At each end of a tractor's engine bay a cross member closes the gap between two side decks. Please design it; 50 are needed a year.

Zero is the deck's top, on the tractor's centre line; x runs to the left, seen from outside that end. The decks begin at x = ±635 and have M12 threads at x = ±700. Two 50 × 50 posts stand on the member at x = ±620. They hold a 75 kg radiator and one end of the roof frame. The body's end panel lies against the member's outer side, and is screwed to it with M6 at x = 0 and ±450, 27 above the deck. The posts' middles are 43 inside that panel's face, and the decks' threads 50. A radar stands on the member with two M6 screws, at x = 145 and 255, 33 inside the panel's face.

A guard plate hangs overhead, with its lower edge at 53. Fitters will step on the middle, say 1 kN. Outdoors, with vibration.

The member needs a flat floor for posts and radar, and an upright face for the panel. A channel with its back on the deck gives both, so I use one of 100 × 50 × 8, 1,470 long. Rolled channel of 100 × 50 has a 6 mm web and tapered flanges, so this one is folded from 8 mm S355MC plate, with an inside radius of 8; the program draws its corners sharp.

Its flanges rise to 50, 3 mm below the guard. The panel's threads, 27 up, fall near the middle of the outer flange, and 8 mm of steel holds eight turns of M6. The floor between the flanges is 84 wide, and 68 of it is flat; the posts end 10 mm from the outer flange, 2 mm clear of its bend.

The posts stand 15 mm inside the decks' edges, so their load hardly bends the channel. A fitter in the middle does: 1,000 × 1,270/4 = 318 N m, over a section modulus of 9,300 mm³, is 34 MPa, with 0.6 mm of sag.

Two 13.5 holes at ±700 take the M12 bolts. After folding it is drilled and tapped. The posts are welded on, and then all is painted with the threads masked, as bare S355 rusts outdoors.

The part in build123d (millimetres):

```python
"""End bearer. It lies along z, which is the brief's x; y points up from the deck's top, and x out toward the panel."""

from build123d import *

HULL_X = 635
DECK_Z = 1330
DECK_T = 8
SILL_W = 100
DECK = DECK_Z + DECK_T
SKIN = 2
HOOD_Y = 1730
BEARER_W = 100
BEARER_H = 50
BEARER_T = 8
BEARER_BOLT_X = 700
BEARER_YS = (620, 1330, HOOD_Y - SKIN - BEARER_W / 2)
PANEL_SCREW_XS = (-450, 0, 450)
PANEL_SCREW_Z = 1365
END_RADAR = (200, 1695)
RADAR_SCREW = 55
CLEAR = {3: 3.4, 4: 4.5, 5: 5.5, 6: 6.6, 8: 9, 10: 11, 12: 13.5, 16: 17.5, 20: 22}
X, Y, Z = Vector(1, 0, 0), Vector(0, 1, 0), Vector(0, 0, 1)
CUT, FOOT = Mode.SUBTRACT, (Align.CENTER, Align.CENTER, Align.MIN)


def grid(xs, ys, zs=(0,)):
    return [(x, y, z) for x in xs for y in ys for z in zs]


def both(size, middle=0):
    return (middle - size, middle + size)


def facing(points, way=Z):
    return [Plane(point, z_dir=way).location for point in points]


def block(xs, ys, zs, radius=0, along=Axis.Z, mode=Mode.ADD):
    """A box between these limits, with the four edges along one axis rounded."""
    low, size = [min(s) for s in (xs, ys, zs)], [max(s) - min(s) for s in (xs, ys, zs)]
    box = Solid.make_box(*size, Plane(tuple(low)))
    add(box.fillet(radius, box.edges().filter_by(along)) if radius else box, mode=mode)


def rods(d, points, way, length, mode=Mode.ADD):
    with Locations(*facing(points, way)):
        Cylinder(d / 2, length, align=FOOT, mode=mode)


def holes(d, points, way, depth):
    rods(d, points, way, depth, CUT)


def channel_section(w, h, t, length):
    """Along z, with its back on y = 0."""
    block(both(w / 2), (0, h), both(length / 2))
    block(both(w / 2 - t), (t, h), both(length / 2), mode=CUT)


BEARER_L = 2 * (HULL_X + SILL_W)


def channel(length, bolts):
    channel_section(BEARER_W, BEARER_H, BEARER_T, length)
    holes(CLEAR[12], grid([0], [0], bolts), Y, BEARER_T)


with BuildPart() as bearer:
    channel(BEARER_L, both(BEARER_BOLT_X))
    holes(6, grid([BEARER_W / 2], [PANEL_SCREW_Z - DECK], PANEL_SCREW_XS), -X, BEARER_T)
    holes(6, grid([END_RADAR[1] - BEARER_YS[2]], [0], both(RADAR_SCREW, END_RADAR[0])), Y, BEARER_T)

result = bearer.part
```
